Two arms carry the cart's conveyor out from its lift carriage, 340 apart. Design one to serve on both sides; 200 a year.

Zero is the carriage's face, at its lower edge; y points outward, z up. The carriage has M6 clearance holes at z 20, 104 and 184, and 6 mm dowels standing 4 proud at z 62 and 144. The arm passes a slot 20 wide at y 14. The conveyor's front side plate, 10 thick, stands at y 82 to 92, notched up to z 40, with M6 holes at z 57 and 70. The rear plate starts at y 452, with M6 holes at z 10 and 30. A motor plate is screwed to one arm's side at y 338, z 10 and 30. A cable clip needs M5 at y 182.5 on top. Belts return at z 50, and nothing may hang below z 0. At worst each side plate puts 725 N on one arm, again and again.

I cut the arm from 12 mm S235 by laser, leave stock on its root and mill that square, since the root sets the deck level. The slot leaves 4 mm on each side.

Between the side plates the arm is 40 mm deep, which keeps 10 mm below the belts. At the step, 725 N at 375 mm is 272 N m. Over 12 x 40² / 6 = 3,200 mm³ that makes 85 MPa, against a yield of 235. A sharp inside corner there could crack under repeated loads, so a relief of 5 mm radius is cut into the step, tangent to the arm's top. The clip's tapped hole, 100 mm farther out, brings its own section to about the same stress.

Behind the step the arm rises to 204 mm at the root. The top screw then takes about 1.6 kN. Slip holes fit the dowels, and tapped holes in root, step and tip take M6 screws. Through holes at y 338 serve the motor plate on either hand.

CAD program (build123d, mm):

```python
"""Lift arm. The brief's zero, on the carriage's face at its lower edge, lies here at y -272, z 236."""

import math
from functools import cache
from build123d import *

CLIP_SCREW = 15.5
DOWEL_OUT = 4
DOWEL_SLIP = 6.1
MAST_Y = -290
MAST_DEPTH = 60
PLATE_T = 12
PLATE_FRONT = MAST_Y + MAST_DEPTH / 2
PLATE_BACK = PLATE_FRONT + PLATE_T
GUIDE_H = 30
CARRIAGE_T = 8
CARRIAGE_LOW = 236
CARRIAGE_FRONT = PLATE_BACK + GUIDE_H
CARRIAGE_BACK = CARRIAGE_FRONT + CARRIAGE_T
DECK_Y = 62
DECK_TOP = 342
SIDE_IN = 180
SIDE_T = 10
LIFT_ARM_T = 12
LIFT_ARM_TOP = 276
LIFT_ARM_ROOT = 440
ARM_END_Z, ARM_STEP_Z, ARM_ROOT_Z, ARM_DOWEL_Z = (246, 266), (293, 306), (256, 340, 420), (298, 380)
ARM_RELIEF_R = 5  # the arm's top runs out into a round relief in its step, so the loaded corner has no notch and the side plate still sits square
PULLEY_X = 305
SHAFT_Z = 313
DECK_CLIP_Y = -105
DECK_CENTRES = 85
DECK_MOTOR_ANGLE = 20
DECK_MOTOR = (PULLEY_X - DECK_CENTRES * math.cos(math.radians(DECK_MOTOR_ANGLE)), 60, SHAFT_Z - DECK_CENTRES * math.sin(math.radians(DECK_MOTOR_ANGLE)))
MOTOR_PLATE_T = 12
UP = (0, 0, 1)
RIGHT = (1, 0, 0)
FRONT = (0, -1, 0)
BACK = (0, 1, 0)
HIGH = (Align.CENTER, Align.CENTER, Align.MAX)
CUT = Mode.SUBTRACT
PITCH = {3: 0.5, 4: 0.7, 5: 0.8, 6: 1, 8: 1.25}
PASS = {3: 3.4, 4: 4.5, 5: 5.5, 6: 6.6, 8: 9}  # clearance holes


def facing(point, way):
    """A place on a face, its z pointing out of the face; on upright faces its y points up."""
    across = RIGHT if way[2] else (-way[1], way[0], 0)
    return Plane(point, across, way).location


def contour(*corners):
    """A face with straight sides; a corner is (x, y) or (x, y, radius)."""
    with BuildSketch() as sketch:
        Polygon(*[c[:2] for c in corners], align=None)
        for x, y, *radius in corners:
            if radius and radius[0]:
                fillet(sketch.vertices().sort_by_distance((x, y, 0))[0], radius[0])
    return sketch.sketch


def drill(points, way, diameter, depth):
    """Holes into a face that looks that way."""
    with Locations(*[facing(p, way) for p in points]):
        Cylinder(diameter / 2, depth, align=HIGH, mode=CUT)


def tap(points, way, size, depth):
    """Blind tapped holes, drilled three pitches deeper."""
    drill(points, way, size, depth)
    drill(points, way, round(size - PITCH[size], 1), depth + 3 * PITCH[size])


def pierce(points, diameter):
    """Holes in the sketch that is being drawn."""
    with Locations(*points):
        Circle(diameter / 2, mode=CUT)


@cache
def make_lift_arm(stock=0):
    """Screwed and dowelled to the carriage plate, it reaches through the back wall; the conveyor's side plates sit on its step and on its tip."""
    root, step = CARRIAGE_BACK - DECK_Y - stock, -SIDE_IN - SIDE_T
    with BuildPart() as part:
        with BuildSketch(Plane.YZ):
            add(contour((root, CARRIAGE_LOW), (SIDE_IN, CARRIAGE_LOW), (SIDE_IN, LIFT_ARM_TOP), (step, LIFT_ARM_TOP), (step, DECK_TOP - 8, 10), (root + stock + 18, LIFT_ARM_ROOT, 10), (root, LIFT_ARM_ROOT)))
            pierce([(step, LIFT_ARM_TOP + ARM_RELIEF_R)], 2 * ARM_RELIEF_R)
            pierce([(DECK_MOTOR[1] + MOTOR_PLATE_T / 2, z) for z in ARM_END_Z], PASS[6])
        extrude(amount=LIFT_ARM_T / 2, both=True)
        tap([(0, SIDE_IN, z) for z in ARM_END_Z] + [(0, step, z) for z in ARM_STEP_Z], BACK, 6, 12)
        tap([(0, root, z) for z in ARM_ROOT_Z], FRONT, 6, 14)
        drill([(0, root, z) for z in ARM_DOWEL_Z], FRONT, DOWEL_SLIP, DOWEL_OUT + 2)
        tap([(0, DECK_CLIP_Y + CLIP_SCREW, LIFT_ARM_TOP)], UP, 5, 10)
    return part.part


result = make_lift_arm()
```
